Inside an oven's gas duct, a finned cooling coil is made of six hairpin tubes, and five U-shaped links (600 a year) join them into one path for the water. Each link connects two open ends of 10 mm tube with a 1 mm wall, which point the same way, lie one above the other 40 mm apart and end in one plane; beyond that plane there are 96 mm to the nearest heater, and the lowest link rests on a 12 mm round support centred 9 mm out. The coil may be at 350 °C when 3 bar water first enters and flashes to steam, and a leak would wet the chamber, where nobody can reach a joint.

No seal or fitting could be trusted here, so the link is a plain piece of tube that is butt welded to both hairpins. It is the same 10 x 1 mm stainless 304, because equal diameter and wall give an even weld and a smooth bore, and like metals grow together when hot.

The 40 mm between the ends sets the bend at 20 mm radius to the tube's axis, twice its diameter, bent in one half turn. Each leg then has 20 mm of straight tube. That keeps the weld away from the bend and leaves round, straight tube for the welding head to grip. It also gives the lowest link a straight length where it lies on its support.

The link reaches 45 mm from the joints, which leaves 51 mm to the heater. Pressure is no concern: 0.3 x 10 / (2 x 1) = 1.5 MPa in the wall.

CAD program (FreeCAD, mm):

```python
"""Return bend."""

import FreeCAD as App
import Part
from FreeCAD import Vector

COIL_HALF = 216
COIL_JOINT = 176
PIPE = 10
PIPE_BEND = 20
d = PIPE
wall = 1
radius = PIPE_BEND
leg = COIL_HALF - COIL_JOINT - radius


def rod(r):
    """Two straight legs joined by a half-turn bend."""
    upper = Part.makeCylinder(r, leg, Vector(-leg, 0, 0), Vector(1, 0, 0))
    lower = Part.makeCylinder(r, leg, Vector(-leg, 0, -2 * radius), Vector(1, 0, 0))
    bend = Part.makeTorus(radius, r, Vector(0, 0, 0), Vector(0, 0, 1), 0, 360, 180)
    # Stand the half torus in the XZ plane, bulging towards -x
    bend.Placement = App.Placement(
        Vector(-leg, 0, -radius),
        App.Rotation(Vector(0, 0, 1), Vector(-1, 0, 0), Vector(0, -1, 0)),
    )
    return bend.multiFuse([upper, lower]).removeSplitter()


pipe = rod(d / 2).cut(rod(d / 2 - wall))

result = pipe.removeSplitter()
Part.show(result)
```
